In each pole of an air circuit breaker, a link joins the earthed drive shaft to the live contact carrier. Positions are from the shaft's axis.

- Front pin: 7.9 mm, between steel arms 8.6 mm apart. It moves from 2.4 mm ahead and 33.9 below (open) to 21.6 behind and 26.3 below (closed).
- Rear pin: 8 mm, in a slot at least 8.2 mm wide with room for an eye of 8.3 mm radius. It moves from 48 behind and 41.7 below to 71.8 behind and 35 below.
- Between them stands the arc chamber's wall, 34 to 39.5 mm behind. Its opening is at least 9.2 mm wide and reaches from 19.3 to 49.5 mm below. The link should block most of it at both ends of the stroke, to keep arc gas off the mechanism.

The link must withstand a 12 kV impulse from end to end. An 80 kA fault presses it with about 5.5 kN: 7.5 kN on the carrier at 76 mm radius, against the link at 104. We build 9,000 a year.

One flat piece can push, insulate and shut the opening, so I cut the link from 8 mm epoxy-glass plate and ream its eyes to 8.1 mm. Plate sold as 8 mm can come about 0.7 mm too thick or too thin, and the rear pin's slot may be only 8.2 mm wide, so 10 mm plate is first ground down to between 7.9 and 8 mm.

The eyes are 51 mm apart, which leaves 43 mm of laminate between the steel pins. The body is 16 mm wide. At 5.5 kN it sees 5500/(16 x 8) = 43 MPa, and the pins press with 5500/(8 x 7.9) = 87 MPa. Both are to be tested at the peak of an 80 kA r.m.s. fault, about 2.2 x 80 = 176 kA.

A plain link would leave about 14 mm of the 30 mm opening free, so it has a vane on each edge. With the contacts open, the link crosses the wall low in the opening, and there the upper vane stands about 20 mm above the centre line. With them closed it crosses high, nearer its front eye, and there the lower vane reaches about 16 mm down. The 8 mm thickness leaves at least 0.6 mm on each side in the wall, enough to move without rubbing.

CAD program (FreeCAD, mm):

```python
"""Pole link. Its vanes block most of the opening in the arc chamber's wall, to keep the arc's gas from the mechanism.

The origin is the middle of the front eye, not the shaft's axis; y runs to the rear eye, and z is up.
"""

import FreeCAD as App
import Part
from FreeCAD import Vector

POLE_LINK = 51


def outline(*points):
    """A polygon 8 thick, from x = -4 to 4; a third number at a corner rounds it."""
    corners = [Vector(-4, p[0], p[1]) for p in points]
    solid = Part.Face(Part.makePolygon(corners + corners[:1])).extrude(Vector(8, 0, 0))
    for p in points:
        if len(p) > 2:
            middle = Vector(0, p[0], p[1])
            edges = [e for e in solid.Edges if e.CenterOfMass.distanceToPoint(middle) < 0.01]
            solid = solid.makeFillet(p[2], edges)
    return solid


def link(length, radius):
    """Two circles and their tangents, 8 thick, from x = -4 to 4."""
    a, b = Vector(-4, 0, -radius), Vector(-4, length, -radius)
    c, d = Vector(-4, length, radius), Vector(-4, 0, radius)
    wire = Part.Wire([
        Part.LineSegment(a, b).toShape(),
        Part.Arc(b, Vector(-4, length + radius, 0), c).toShape(),
        Part.LineSegment(c, d).toShape(),
        Part.Arc(d, Vector(-4, -radius, 0), a).toShape(),
    ])
    return Part.Face(wire).extrude(Vector(8, 0, 0))


vanes = [(11, 6), (23, 13, 30), (40, 20.3, 2), (46, 6), (46, -6), (26, -13.4, 30), (19.5, -16.8, 2), (14, -6)]
pole_link = link(POLE_LINK, 8).fuse(outline(*vanes)).removeSplitter()
for y in (0, POLE_LINK):
    pole_link = pole_link.cut(Part.makeCylinder(8.1 / 2, 10, Vector(-5, y, 0), Vector(1, 0, 0)))

result = pole_link
Part.show(result)
```
